This shaft rolls the camera fork on a crawler's head. Zero is the head's front face, x forward.

Two bearings, 20 mm bore and 7 mm wide, start at x -21 and x -5. The rear one arrives already in its plate, where nothing can back its inner ring. A lip seal for a 20 mm shaft lies from 3 to 9, in gritty water. The fork's face is at 10; its 16 mm socket runs to 24 and must be watertight. Two 2.5 mm dog points enter 2 mm from opposite sides at 19.5.

An 18-tooth pinion, module 0.8, runs from -10.2 to -7 at 26.4 mm centres; the ratio is 48:18. From behind comes a slip ring, 12.5 mm across up to -7.5, with a 7.9 mm rotor up to -1.5 that turns with the shaft. Wires and air must pass through. A sensor behind the gear looks for a 4 × 2 mm magnet at 15.2 mm radius. Torque reaches 1.3 N m. 300 a year.

One turned piece of 420 stainless does it all, because 420 can be hardened where the seal's lips run in grit. That land is induction-hardened and ground. The 48-tooth gear, 4 mm wide, is cut on the shaft between the bearings and needs no key.

The front journal is 20.01 mm, a press fit. The rear one is 19.96 mm and bonded, since pressing there would push through the balls. A shoulder at x 10 seats the fork, and a 15.96 mm spigot with an O-ring groove fills its socket. The dog points meet a 2.6 mm cross hole; at 1.3 N m each carries about 93 N.

The bore steps from 14 mm round the slip ring to 8 mm for its glued rotor, then to 10 mm for the wires. The rotor would block the air, so two 2.2 mm holes lead round its seat. The magnet sits in a 2 mm pocket in the gear's rear face.

CAD program (CadQuery, mm):

```python
"""Pan spindle: hollow, with the pan gear cut on it and a hard land for the seal. Z is the brief's x, forward from the front face of the head's carrier; Y is up. The fork seats on its shoulder, and two dog points enter its spigot.
The rear bearing comes in its plate, where no tube reaches its inner ring, so its journal is a bonded slip fit.
Two air holes pass the seat of the slip ring's rotor, so that carrier, fork and camera are one room."""

from math import acos, cos, degrees, pi, radians, sin, tan
import cadquery as cq

BOTH = (-1, 1)  # right, left


def polar(r, angle):
    return r * cos(radians(angle)), r * sin(radians(angle))


B6804 = (20, 32, 7, 23.8)
GROOVE_W = 2
GROOVE_DEEP = 1.15
LEAD_IN = 0.5
PLAY = 0.04
TIGHT = 0.01
SLIP = 0.1
BACKLASH = 0.12
LEDGE_X = -14
PAN_BEARING_X = -5
PAN_M = 0.8
PAN_TEETH = 48
PAN_GEAR_X = -11
PAN_GEAR_W = 4
MAGNET = (4, 2)
MAGNET_Z = -15.2
SPIGOT_D = 16
DOG_D = 2.5
ROTOR_D = 8
ROTOR_SEAT = (-6.5, -1.5)
AIR_D = 2.2
AIR_DEEP = 10
SPINDLE_AIR_R = 5.8
TILT_X = 94  # ahead of the carrier
FORK_FROM = -84
FORK_ROOM = (-70, -38, -16, 16)
SPINDLE_SCREW_X = -74.5


def xy(z):
    return cq.Workplane("XY", origin=(0, 0, z))


def ring_groove(d, z):
    """Corners of an O-ring groove in a shaft's profile, with z rising."""
    return [(d / 2, z - GROOVE_W / 2), (d / 2 - GROOVE_DEEP, z - GROOVE_W / 2), (d / 2 - GROOVE_DEEP, z + GROOVE_W / 2), (d / 2, z + GROOVE_W / 2)]


def involute(sketch, module, teeth, backlash):
    """Draws a spur gear's outline, 20 degrees, with a tooth on +X. The root lies outside the base circle."""
    pitch = module * teeth / 2
    base, root, tip = pitch * cos(radians(20)), pitch - 1.25 * module, pitch + module
    middle = (root + tip) / 2

    def unroll(r):
        return tan(acos(base / r)) - acos(base / r)

    def half(r):
        return degrees((pi * module / 2 - backlash) / (2 * pitch) + unroll(pitch) - unroll(r))

    sketch = sketch.moveTo(*polar(root, -half(root)))
    for a in (360 * k / teeth for k in range(teeth)):
        sketch = (
            sketch
            .threePointArc(polar(middle, a - half(middle)), polar(tip, a - half(tip)))
            .threePointArc(polar(tip, a), polar(tip, a + half(tip)))
            .threePointArc(polar(middle, a + half(middle)), polar(root, a + half(root)))
            .threePointArc(polar(root, a + 180 / teeth), polar(root, a + 360 / teeth - half(root)))
        )
    return sketch.close()


def journal(bearing):
    """Radius of the shaft under it."""
    return (bearing[0] + TIGHT) / 2


SPINDLE_R, SPINDLE_FROM, SPINDLE_SHOULDER, SPINDLE_TO = (B6804[0] - PLAY) / 2, LEDGE_X - B6804[2], TILT_X + FORK_FROM, TILT_X + FORK_ROOM[0]
SPIGOT_R, SPINDLE_SEAL_X = (SPIGOT_D - PLAY) / 2, SPINDLE_SHOULDER + 3
SPINDLE_PROFILE = [(7, SPINDLE_FROM), (SPINDLE_R - LEAD_IN, SPINDLE_FROM), (SPINDLE_R, SPINDLE_FROM + LEAD_IN), (SPINDLE_R, LEDGE_X), (11.5, LEDGE_X),
                   (11.5, PAN_BEARING_X), (journal(B6804), PAN_BEARING_X), (journal(B6804), 2.5), (SPINDLE_R, 3),
                   (SPINDLE_R, SPINDLE_SHOULDER - LEAD_IN), (SPINDLE_R - LEAD_IN, SPINDLE_SHOULDER), (SPIGOT_R, SPINDLE_SHOULDER), *ring_groove(2 * SPIGOT_R, SPINDLE_SEAL_X),
                   (SPIGOT_R, SPINDLE_TO - LEAD_IN), (SPIGOT_R - LEAD_IN, SPINDLE_TO), (5, SPINDLE_TO), (5, ROTOR_SEAT[1]), (ROTOR_D / 2, ROTOR_SEAT[1]), (ROTOR_D / 2, ROTOR_SEAT[0]), (7, ROTOR_SEAT[0])]

shaft = cq.Workplane("XZ").polyline(SPINDLE_PROFILE).close().revolve(360, (0, 0, 0), (0, 1, 0))
gear = involute(xy(PAN_GEAR_X).circle(SPINDLE_R), PAN_M, PAN_TEETH, BACKLASH / 2).extrude(PAN_GEAR_W)
air = xy(ROTOR_SEAT[0]).pushPoints([(s * SPINDLE_AIR_R, 0) for s in BOTH]).circle(AIR_D / 2).extrude(AIR_DEEP)
magnet = xy(PAN_GEAR_X).center(0, MAGNET_Z).circle((MAGNET[0] + SLIP) / 2).extrude(MAGNET[1])
dogs = cq.Workplane("YZ", origin=(0, 0, TILT_X + SPINDLE_SCREW_X)).circle((DOG_D + SLIP) / 2).extrude(SPIGOT_D / 2, both=True)

result = shaft.union(gear).cut(air).cut(magnet).cut(dogs)
```
